The rear end of a hoist's lever needs a bearing that also ties the lever to the brake cover, so that it can turn all round but not come off. Heights count forward from the rear face of the lever's back plate, which is 2.5 mm thick with an 83 mm hole; the cover's sheet lies from -2.7 to -0.2 mm and has an 89 mm hole, with room behind it to 96 mm diameter and back to -10 mm. A steel journal of 76 mm, put in from the front as a later step, fills the middle from -7.5 to 6.5 mm, and in front of the back plate everything must end below 6 mm. The bearing carries about 2 kN at proof load, when lever and journal turn together, and slides only under light load, on the return stroke or while the chain is pulled through, without grease. One per hoist, 6,000 a year.

One ring does both jobs. A 94 mm flange sits behind the cover's 89 mm hole and cannot pass it. An 87 mm shoulder runs through that hole with 1 mm of clearance all round. The shoulder is 2.9 mm long over a 2.5 mm sheet, so the lever has 0.4 mm of end play.

In front, an 83 mm seat fills the back plate's hole, and a thin lip is rolled over to 86 mm. The ring can only be closed once it stands in both sheets, and rolling needs no screws in this narrow gap. S355 is soft enough for it.

The bore is 76.4 mm over 5.4 mm of length, which gives about 5 MPa. Ahead of that it opens to 78 mm over a short cone that leads the journal in and keeps the rolled lip off it. The ring is turned from tube and zinc plated.

The model, in CadQuery:

```python
"""Lever collar. It passes out through the brake cover and is rolled over in the back plate; its bore is the lever's rear bearing on the change gear, the 76 mm journal.

Heights here count from the plane of the hoist's chain: the back plate's rear face, zero in the brief, is at z = BACK_Z = 61."""

import cadquery as cq

GAP, PLATE, SHEET = 25, 6, 2.5
SIDE = GAP + PLATE
DRUM_H = 25.3
DISC_D = 76
BACK_Z = 61
COLLAR_BORE, COLLAR_SEAT, COLLAR_D, COLLAR_FLANGE, NECK_H = 78, 83, 87, 94, 2  # the collar's flange is caught behind a raised neck of the brake cover
LEVER_BORE = DISC_D + 0.4
COLLAR_LEAD_IN = 1.5

COLLAR_Z = SIDE + DRUM_H + NECK_H - 0.2
COLLAR = [(COLLAR_FLANGE, COLLAR_Z - SHEET), (COLLAR_FLANGE, COLLAR_Z), (COLLAR_D, COLLAR_Z), (COLLAR_D, BACK_Z),
          (COLLAR_SEAT, BACK_Z), (COLLAR_SEAT, BACK_Z + SHEET), (COLLAR_SEAT + 3, BACK_Z + SHEET), (COLLAR_SEAT + 3, BACK_Z + SHEET + 1.2)]
COLLAR_MOUTH = [(LEVER_BORE, BACK_Z), (COLLAR_BORE, BACK_Z + COLLAR_LEAD_IN)]

# (diameter, z) up the outside and back down the bore
profile = [*COLLAR, (COLLAR_BORE, COLLAR[-1][1]), *reversed(COLLAR_MOUTH), (LEVER_BORE, COLLAR[0][1])]

result = (
    cq.Workplane("XZ")
    .polyline([(d / 2, z) for d, z in profile])
    .close()
    .revolve(360, (0, 0, 0), (0, 1, 0))
)
```
